A motor's front bearing has to stay against its shoulder when the shaft is pushed inward with 147 N. Taking the exposed face of its outer ring as datum, the ring is 47 mm across, and the aluminium boss round it ends 0.2 mm lower. The boss has three M3 threads, 7.5 mm deep, at 27 mm radius, at 15, 135 and 255 degrees. The bearing's inner ring, 28.6 mm across, turns at 3000 rpm and must stay free. Live coil heads begin 3.25 mm above the datum and need 2 mm of air to any earthed metal, but the screws' heads stand in the gaps between them; the housing round it all has a 73 mm bore. The yearly need is 50,000, inside a sealed motor.

The coils decide the thickness: 3.25 less 2 mm of air leaves 1.25, so the plate is 1.2 mm. At that thickness steel is the safe choice, and DC01 blanks cleanly. One stroke of a compound die makes the outline, the bore and the three holes.

The bore is 41 mm. It covers the outer ring by 3 mm all round and stays over 6 mm clear of the turning inner ring. Outside, 62 mm leaves 2.3 mm of metal beyond the 3.4 mm screw holes, well inside the housing.

The plate stays flat, with no step. It touches the ring first, and the 0.2 mm gap over the boss lets the screws load the bearing and not the aluminium. Shared by three screws, 147 N is 49 N each, which is little for M3. Zinc plating keeps the blanked edges from rusting in stock.

CAD program (FreeCAD, mm):

```python
"""Bearing retainer."""

import math
import FreeCAD as App
import Part
from FreeCAD import Vector

CLEAR = {2: 2.3, 2.5: 2.9, 3: 3.4, 4: 4.5}
FRONT_RELIEF_D = 41
RETAINER_D, RETAINER_T = 62, 1.2
RETAINER_SCREW_R, RETAINER_ANGLE = 27, 15  # the heads lie between the coils


def polar(r, degrees):
    return r * math.cos(math.radians(degrees)), r * math.sin(math.radians(degrees))


RETAINER_SPOTS = [polar(RETAINER_SCREW_R, RETAINER_ANGLE + 120 * k) for k in range(3)]

retainer = Part.makeCylinder(RETAINER_D / 2, RETAINER_T)
retainer = retainer.cut(Part.makeCylinder(FRONT_RELIEF_D / 2, RETAINER_T))
for x, y in RETAINER_SPOTS:
    retainer = retainer.cut(Part.makeCylinder(CLEAR[3] / 2, RETAINER_T, Vector(x, y, 0)))

result = retainer
Part.show(result)
```
